This upright shaft turns a folding door's arm through 205 degrees. A rack drives it: module 2, 20 degree teeth, about 37 mm wide, with its pitch line 18 mm from the shaft's axis. Torque is 196 N m in work and about 410 N m, friction included, when someone forces the locked door.

Heights are from the rack's axis. Needle bearings for a 25 mm journal, 20 mm long, are centred at +30.5 and -30.5. Thrust washers face the gear at +19.5 and -19.5. A lip seal runs at 41 to 45 and an O-ring wiper at 50 to 53; both are pushed on over the top end. The housing below is closed at -45. The arm's ferrule has a 20 mm square hole from 62 to 90, with an 8 mm cross pin at 79. The shaft goes in from above through a 41 mm bore. Yearly need: 2,500.

Needles and gear teeth both need a hard surface, so pinion and shaft are one piece of 16MnCr5, turned, hobbed and milled soft, then case hardened and ground between centres. Both ends keep their centre holes for that. In a plain 90 degree cone a 60 degree centre would bear on its tip only, so these are 60 degree centre holes, 5.3 mm wide, with a 2.5 mm pilot that runs 4.6 mm deep and keeps the tip free. The upper one ends 1.6 mm above the pin hole.

An 18 mm pitch radius at module 2 means 18 teeth, 40 mm over the tips, which passes the 41 mm bore. The pinion is 38.8 mm long and leaves 0.1 mm to each thrust washer. If the journals met its faces in sharp corners, a grinding wheel couldn't finish them, and what it leaves there would foul the washers. So each corner has an undercut 2 mm wide and 0.2 mm deep. Its bottom is rounded by 0.2 mm; a larger radius would climb the face and lift the washer. The undercuts end 21.4 mm from the middle, under the rims of the needle bearings and short of the needles.

The 25 mm journal sees 16 x 410,000 / (π x 25³) = 134 MPa in shear, and 140 MPa in the undercut, where the 0.2 mm radius raises it about 2.5 times, to 350 MPa. The 20 mm square sees about 246 MPa before the pin hole is counted, and a cross hole can raise that up to 4 times, to 984 MPa, so that hole is the place to watch.

The flats run out on 30 degree ramps that end at 57.7 mm, above the wiper. The seals slide up these ramps on assembly instead of catching on a step. The top tapers over 6 mm to lead the ferrule on.

The model, in build123d:

```python
"""Output shaft."""

import math
from typing import NamedTuple
from build123d import *

UP = (0, 0, 1)
AFT = (1, 0, 0)
FORE = (-1, 0, 0)
BACK = (0, 1, 0)


class Cut(NamedTuple):
    """One tool's share of a hole: drill, flat (a flat-bottomed drill), ream, bore, mill, tap, sink (a 60 degree lead-in) or cone (a 90 degree seat); the last two are d wide at that depth."""
    tool: str
    d: float
    depth: float
    pitch: float = 0


class Drilling(NamedTuple):
    name: str
    at: tuple
    along: tuple
    cuts: list


def polar(radius, angle):
    return radius * math.cos(math.radians(angle)), radius * math.sin(math.radians(angle))


STOCK = 1  # each drilling tool starts this far outside the face
MODULE, TEETH, BACKLASH, PINION_HALF = 2, 18, 0.12, 19.4
SHAFT_D, SHAFT_FOOT, SHAFT_TOP = 25, -42, 90
SQUARE, SQUARE_FROM, PIN_HOLE, PIN_Z = 20, 62, 8, 79  # takes the arm's ferrule with its 20 mm square hole
SQUARE_RAMP = 30  # degrees; the flats run out on ramps, over which the seals slide
PINION_D = MODULE * (TEETH + 2)
UNDERCUT_D, UNDERCUT_TO, UNDERCUT_R = SHAFT_D - 0.4, PINION_HALF + 2, 0.2  # the wheel that grinds a journal runs out here; the radius stays below the thrust washer's bore
SHAFT_OUTSIDE = [(SHAFT_D - 2, SHAFT_FOOT), (SHAFT_D, SHAFT_FOOT + 1), (SHAFT_D, -UNDERCUT_TO), (UNDERCUT_D, 0.7 - UNDERCUT_TO), (UNDERCUT_D, -PINION_HALF), (PINION_D - 2, -PINION_HALF), (PINION_D, 1 - PINION_HALF),
                 (PINION_D, PINION_HALF - 1), (PINION_D - 2, PINION_HALF), (UNDERCUT_D, PINION_HALF), (UNDERCUT_D, UNDERCUT_TO - 0.7), (SHAFT_D, UNDERCUT_TO), (SHAFT_D, SHAFT_TOP - 6), (SHAFT_D - 11, SHAFT_TOP)]
CENTRE_HOLE = [(5.3, 0), (2.5, 1.4 * math.sqrt(3)), (2.5, 4.6), (0, 5.35)]  # (diameter, depth): a 60 degree seat, and a pilot that clears the centre's tip


def outline(points, plane=Plane.XY, radius=0):
    with BuildSketch(plane) as sketch:
        Polygon(*points, align=None)
        if radius:
            fillet(sketch.vertices(), radius)
    return sketch.sketch.face()


def disc(d, plane=Plane.XY, at=(0, 0)):
    with BuildSketch(plane) as sketch, Locations(at):
        Circle(d / 2)
    return sketch.sketch.face()


def level(z):
    return Plane.XY.offset(z)


def facing(origin, way):
    return Plane(origin=origin, x_dir=BACK if way[0] else AFT, z_dir=way)


def turned(profile, inside=None, plane=Plane.XY, mode=Mode.ADD):
    """Revolves a profile about the plane's z, down to the axis or to a second profile."""
    inside = inside or [(0, profile[0][1]), (0, profile[-1][1])]
    points = dict.fromkeys((d / 2, z) for d, z in [*profile, *inside[::-1]])
    section = outline(points, Plane(origin=plane.origin, x_dir=plane.x_dir, z_dir=-plane.y_dir))
    return revolve(section, Axis(plane.origin, plane.z_dir), mode=mode)


def drilled(*holes):
    tools = []
    for hole in holes:
        for cut in hole.cuts:
            with BuildPart() as tool:
                point = {"drill": [(0, cut.depth + 0.3 * cut.d)], "sink": [(cut.d - 2, cut.depth + math.sqrt(3))], "cone": [(cut.d - 2, cut.depth + 1)]}.get(cut.tool, [])
                turned([(cut.d, -STOCK), (cut.d, cut.depth), *point], plane=facing(hole.at, hole.along))
            tools.append(tool.part)
    add(tools, mode=Mode.SUBTRACT)


def gear_outline(module, teeth, backlash, plane):
    """Involute teeth of 20 degrees, the first on the plane's x."""
    pitch_r, angle = module * teeth / 2, math.radians(20)
    base_r, tip_r, root_r = pitch_r * math.cos(angle), pitch_r + module, pitch_r - 1.25 * module
    involute = lambda a: math.degrees(math.tan(a) - a)
    half = math.degrees((math.pi * module / 2 - backlash) / (2 * pitch_r)) + involute(angle)
    flank = [(r, half - involute(math.acos(base_r / r))) for r in (base_r + (tip_r - base_r) * (k / 5)**1.5 for k in range(6))]
    step = 360 / teeth
    hollow = [(root_r, half + step / 8), (root_r + 0.14 * module, half + step / 20), (root_r + 0.5 * module, half)]
    with BuildSketch(plane) as sketch:
        with BuildLine():
            for mid in (k * step for k in range(teeth)):
                for side in (-1, 1):
                    ThreePointArc(*[polar(r, mid + side * a) for r, a in hollow])
                    Spline(*[polar(r, mid + side * a) for r, a in [hollow[-1], *flank]])
                ThreePointArc(*[polar(tip_r, mid + side * flank[-1][1]) for side in (-1, 0, 1)])
                ThreePointArc(*[polar(root_r, mid + a) for a in (hollow[0][1], step / 2, step - hollow[0][1])])
        make_face()
    return sketch.sketch.face()


def cut_teeth(module, teeth, backlash, z0, z1):
    gaps = disc(module * (teeth + 4), level(z0)) - gear_outline(module, teeth, backlash, level(z0))
    extrude(gaps, z1 - z0, dir=UP, mode=Mode.SUBTRACT)


with BuildPart() as part:
    turned(SHAFT_OUTSIDE)
    fillet(part.edges().filter_by(GeomType.CIRCLE).filter_by(lambda edge: abs(edge.radius - UNDERCUT_D / 2) < 0.01), UNDERCUT_R)
    cut_teeth(MODULE, TEETH, BACKLASH, -PINION_HALF, PINION_HALF)
    foot = SQUARE_FROM - (SHAFT_D - SQUARE) / math.tan(math.radians(SQUARE_RAMP)) / 2
    flat = [(SQUARE / 2, SHAFT_TOP), (SQUARE / 2, SQUARE_FROM), (SHAFT_D / 2, foot), (SHAFT_D, foot), (SHAFT_D, SHAFT_TOP)]
    for angle in range(0, 360, 90):
        extrude(outline(flat, Plane.XZ.rotated((0, 0, angle))), SHAFT_D, both=True, mode=Mode.SUBTRACT)
    drilled(Drilling("ferrule pin", (SQUARE / 2, 0, PIN_Z), FORE, [Cut("drill", PIN_HOLE, SQUARE + 1)]))
    for z, inward in ((SHAFT_TOP, -1), (SHAFT_FOOT, 1)):
        turned([(d, z + inward * depth) for d, depth in CENTRE_HOLE], mode=Mode.SUBTRACT)

result = part.part
```
